A walker's rear wheel is of nylon, which swells as it takes up water. Its ball bearings therefore need a seat that keeps its size. The nylon is moulded round this part.

Measured outboard from the inner bearing's inboard face:
- Two bearings, 17 × 26 × 5 mm, at 0 to 5 and at 18 to 23. The axle holds their inner rings from outside only, with no spacer between them.
- The tyre's middle is at 14 mm; load there 350 N.
- Drive and brake torque go through the wheel and not through this part.
- The wheel must neither creep round on the part nor walk along it.
- Wet outdoor use; 4,000 a year.

The load splits between bearing centres 18 mm apart: 350 × 11.5 / 18 = 224 N on the outer one and 126 N on the inner. That is little, so the fits matter more than strength.

The sleeve is turned from 6061 aluminium, which doesn't swell or rust and is light. Each seat is 25.98 mm across, a press fit for the 26 mm ring, with a small lead-in. It is 5.5 mm deep, so the ring lies 0.5 mm inside the end.

The bore between the seats is 24 mm. Its shoulders are 13 mm apart and set the bearings' spacing, as there is no spacer on the axle.

Outside it is 30 mm across, which leaves 2 mm of wall over the bearings. A smooth sleeve could turn in the swollen nylon, so a straight knurl stops the nylon from creeping round. It has 118 teeth of 0.8 mm pitch, 30 mm over their crests, and is rolled before the seats are bored; it is 0.4 mm deep and leaves 1.6 mm of wall under it. A groove in the middle, 2.5 mm wide and 0.8 deep, fills with nylon and locks it lengthwise. The length is 24 mm.

The part in CadQuery (millimetres):

```python
"""Hub sleeve, knurled and moulded into the rim: the bearings' fit doesn't change as the nylon swells.
z runs outboard along the axle, and the inner bearing's inboard face is at z = 36."""

import math
import cadquery as cq

WHEEL_BEARINGS_AT = (36, 54)
HUB_SLEEVE_D = 30
HUB_SLEEVE_BORE = 24
WEB_FROM = 35.5


def sin(a):
    return math.sin(math.radians(a))


def cos(a):
    return math.cos(math.radians(a))


def groove(d, start, width):
    return cq.Workplane("XY", origin=(0, 0, start)).circle(d / 2 + 3).circle(d / 2).extrude(width)


def knurled_bar(d, count, depth, start, length):
    """A bar with a straight knurl, d across its crests."""
    rows = [(d / 2 - k % 2 * depth, 180 * k / count) for k in range(2 * count)]
    return cq.Workplane("XY", origin=(0, 0, start)).polyline([(r * cos(a), r * sin(a)) for r, a in rows]).close().extrude(length)


WHEEL_SEAT_R, HUB_TO = 12.99, WHEEL_BEARINGS_AT[1] + 5.5  # a press fit for a 6803
HUB_SEATS = [[(13.4, mouth), (WHEEL_SEAT_R, mouth + 0.4 * into), (WHEEL_SEAT_R, mouth + 5.5 * into), (HUB_SLEEVE_BORE / 2, mouth + 5.5 * into)] for mouth, into in ((WEB_FROM, 1), (HUB_TO, -1))]
HUB_GROOVE = (HUB_SLEEVE_D - 1.6, (WEB_FROM + HUB_TO - 2.5) / 2, 2.5)
HUB_KNURL = (118, 0.4)  # teeth and depth: a pitch of 0.8, rolled before the seats are bored

bore = (
    cq.Workplane("XZ")
    .polyline([(0, WEB_FROM), *HUB_SEATS[0], *HUB_SEATS[1][::-1], (0, HUB_TO)])
    .close()
    .revolve(360, (0, 0, 0), (0, 1, 0))
)

result = (
    knurled_bar(HUB_SLEEVE_D, *HUB_KNURL, WEB_FROM, HUB_TO - WEB_FROM)
    .cut(bore)
    .cut(groove(*HUB_GROOVE))
)
```
